Under the shelf of a slewing head, one block must carry two end-stop buffers, each 40 mm in diameter and 30 mm long with an M8 stud 8 mm long. Their centres lie 182 mm from the slew axis and 27 mm below the shelf, and each must meet the flat flank of a fixed radial finger, 19 mm thick, squarely when the finger's mid-plane is 15° from the block's. A hub plate turns with it out to radius 142, a brake caliper's jaw lies 48.9 mm below the shelf and its block begins at radius 212; a stop gives about 9 kN, and the yearly need is 60.

Square contact settles the shape. If the finger stands 15° away when it touches, the buffer's seat must lean 15° from the block's mid-plane. Two such seats make a wedge, 6.6 mm wide at its inner end and 29 mm at its outer end.

I saw it from S235 bar, which needs only angled cuts and two tapped holes, and weld it under the shelf. It runs from radius 165 to 207, clear of hub plate and caliper block. At 48 mm high it backs the whole buffer face and stays just above the jaw.

The two M8 holes meet inside the wedge, but each stud stops just short of the middle. At the weld, 9 kN × 27 mm = 243 N m bends the wedge to about 130 MPa at its wide end, within the steel's 235.

The model, in build123d:

```python
"""Slew lug, drawn upside down: z = 0 is the face welded to the shelf, z runs down from it, and the slew axis is x = y = 0."""

import math
from build123d import *

T19 = 19.05
G14, G38, G34 = 13.157, 16.662, 26.441  # ISO 228 port threads G1/4, G3/8 and G3/4
PITCH = {4: 0.7, 5: 0.8, 6: 1, 8: 1.25, 10: 1.5, 12: 1.75, 14: 2, 16: 2, G14: 1.337, G38: 1.337, G34: 1.814}
CORE = {4: 3.3, 5: 4.2, 6: 5, 8: 6.8, 10: 8.5, 12: 10.2, 16: 14, G38: 15}
SLEW_STOP = dict(buffer=(40, 30), radius=182, touch=15, finger=T19, lug=(42, 48), stud=27)
BUFFER_STUD = 8  # M8, and as long


def tan(degrees):
    return math.tan(math.radians(degrees))


UP = (Align.CENTER, Align.CENTER, Align.MIN)


def facing(origin, x, z):
    return Plane(origin, x_dir=x, z_dir=z).location


def buffer_seats(stop):
    """The two faces of a lug, about the swivel's axis; each buffer meets the finger's flank squarely."""
    back = stop["finger"] / 2 + stop["buffer"][1]
    return [Rot(0, 0, side * stop["touch"]) * facing((stop["radius"], -side * back, stop["stud"]), (1, 0, 0), (0, side, 0)) for side in (1, -1)]


def rounds(*steps, mode=Mode.ADD):
    """Coaxial cylinders along z: (diameter, from, to)."""
    for d, z0, z1 in steps:
        with Locations((0, 0, z0)):
            Cylinder(d / 2, z1 - z0, align=UP, mode=mode)


def bores(*steps):
    rounds(*steps, mode=Mode.SUBTRACT)


def blind_taps(d, depth, places):
    with Locations(*places):
        bores((d, -depth, 0), (CORE[d], -depth - 3 * PITCH[d], 0))


def belt(*wheels):
    """An outline stretched counter-clockwise round (x, y, radius): 0 is a sharp corner, a negative radius a hollow one."""
    runs = []
    for (x0, y0, r0), (x1, y1, r1) in zip(wheels, wheels[1:] + wheels[:1]):
        a = math.atan2(y1 - y0, x1 - x0) + math.asin((r0 - r1) / math.hypot(x1 - x0, y1 - y0))
        runs.append(((x0 + r0 * math.sin(a), y0 - r0 * math.cos(a)), (x1 + r1 * math.sin(a), y1 - r1 * math.cos(a)), (math.cos(a), math.sin(a))))
    with BuildSketch() as s:
        with BuildLine():
            for (start, end, way), (onward, _, _) in zip(runs, runs[1:] + runs[:1]):
                Line(start, end)
                if math.dist(end, onward) > 1e-6:
                    TangentArc(end, onward, tangent=way)
        make_face()
    return s.sketch


stop = SLEW_STOP

(width, height), seats = stop["lug"], buffer_seats(stop)
(x, y, _), flare = seats[0].position, width / 2 * tan(stop["touch"])
with BuildPart() as p:
    extrude(belt((x - width / 2, flare - y, 0), (x + width / 2, -flare - y, 0), (x + width / 2, y + flare, 0), (x - width / 2, y - flare, 0)), height)
    blind_taps(BUFFER_STUD, BUFFER_STUD + 2, seats)

result = p.part
```
